- Catches resist thrown off a spinning wafer and leads it to the sump, so that the fixed steel bowl stays clean. It is lifted out by hand and washed in acetone.
- Datum: the spindle axis and the top of the bowl's flange.
- Bowl: flange out to 294 across; wall 273 inside, down to −43; cone to 116 across at −76; below it a straight sump wall.
- A loose ring, 298 outside, rests on the liner and holds it down. Its spigot, 266 across, reaches 8.8 below the ring's seat.
- Wafer: 200 across, at −15. The chuck below it is 100 across and stays in place.
- An exhaust stack in the sump reaches 52.5 from the axis.
- 120 a year, at 18 to 25 °C.

Acetone rules out most clear plastics; HDPE stands it, and dried resist can be washed off. A mould for a part this wide is too dear for 120 a year, so I draw 1.6 mm sheet over a raised tool, cut out the middle and rout the flange round. Inside the flange the sheet has to cover about 1.7 times its own area, so wall and cone thin to about 0.9 mm on average, where the program shows 1.6 throughout. That will do, since only the flange carries the ring; and the tool shapes the inside, so thinning takes nothing from the spigot's gap or the opening. Shrinkage would: HDPE loses 2 to 3% as it cools, which is 5 to 8 mm across the wall. So the tool is cut 3% over size, and turned down after a first draw until the inside comes out as drawn.

The flange, 292 across, rests on the bowl's and is held by the ring. The wall starts 268 inside, which leaves the spigot about 0.5 mm at its foot. It leans in by 3°, without which it would grip the tool.

A cone of about 23° follows the bowl's, more than 1 mm clear of it, so the liner hangs by its flange and can't rock. At the bottom a short lip turns down past the bowl's cone and drips into the sump. Its opening is 107 mm: enough to lift over the 100 mm chuck and to pass the exhaust stack by 1 mm.

The part in OpenSCAD (millimetres):

```openscad
// Liner. Its z = 0 is the top of its own flange, 1.6 above the bowl's; the heights below count from the bench.

$fn = 360;

SHEET = 1.2;
DECK_Z = 287;
BOWL_TOP = DECK_Z + SHEET;
CONE_TOP = 245;
CONE_FOOT = 212;
LINER_T = 1.6;
LINER_FLANGE_R = 146;
LINER_R = 134;
LINER_DRAFT = 3;
LINER_LIP_R = 54;
LINER_LIP_Z = 204;
LINER_LIFT = 1.4;
LINER_BENDS = [4, 12, 5];
RING_Z = BOWL_TOP + LINER_T;
BEND_STEPS = 16;  // facets along each bend

function unit(v) = v / norm(v);

// The arc of radius r that rounds the corner b between a and c.
function bend(a, b, c, r) =
    let (
        u = unit(a - b),
        w = unit(c - b),
        half = acos(u * w) / 2,
        centre = b + unit(u + w) * r / sin(half),
        start = b + u * r / tan(half) - centre,
        sweep = (cross(u, w) < 0 ? 1 : -1) * (180 - 2 * half)
    )
    [for (i = [0 : BEND_STEPS])
        let (t = sweep * i / BEND_STEPS)
        centre + [start.x * cos(t) - start.y * sin(t),
                  start.x * sin(t) + start.y * cos(t)]];

// An open path with its inner corners rounded.
function rounded(path, radii) =
    let (last = len(path) - 1)
    [
        path[0],
        for (k = [1 : last - 1])
            each bend(path[k - 1], path[k], path[k + 1], radii[k - 1]),
        path[last]
    ];

// The section of a bent sheet: one face runs through the points, the metal lies on its left; radii are outside.
module folded(points, thickness, radii) {
    last = len(points) - 1;
    ways = [for (k = [0 : last - 1]) unit(points[k + 1] - points[k])];
    lefts = [for (way = ways) [-way.y, way.x]];
    shifts = [
        lefts[0],
        for (k = [1 : last - 1])
            (lefts[k - 1] + lefts[k]) / (1 + lefts[k - 1] * lefts[k]),
        lefts[last - 1]
    ];
    backs = [for (k = [0 : last]) points[k] + shifts[k] * thickness];

    turns_left = [for (k = [1 : last - 1]) cross(ways[k - 1], ways[k]) > 0];
    point_radii = [for (k = [0 : last - 2]) radii[k] - (turns_left[k] ? 0 : thickness)];
    back_radii = [for (k = [0 : last - 2]) radii[k] - (turns_left[k] ? thickness : 0)];

    face = rounded(points, point_radii);
    back = rounded(backs, back_radii);
    polygon(concat(face, [for (i = [len(back) - 1 : -1 : 0]) back[i]]));
}

module liner_section() {
    lean = tan(LINER_DRAFT);
    inside = [
        [LINER_FLANGE_R, RING_Z],
        [LINER_R, RING_Z],
        [LINER_R - (RING_Z - CONE_TOP) * lean, CONE_TOP + LINER_LIFT],
        [LINER_LIP_R, CONE_FOOT + LINER_LIFT],
        [LINER_LIP_R - (CONE_FOOT - LINER_LIP_Z) * lean, LINER_LIP_Z]
    ];
    folded([for (p = inside) [p.x, p.y - RING_Z]], LINER_T, LINER_BENDS);
}

module liner() {
    rotate_extrude() liner_section();
}

liner();
```
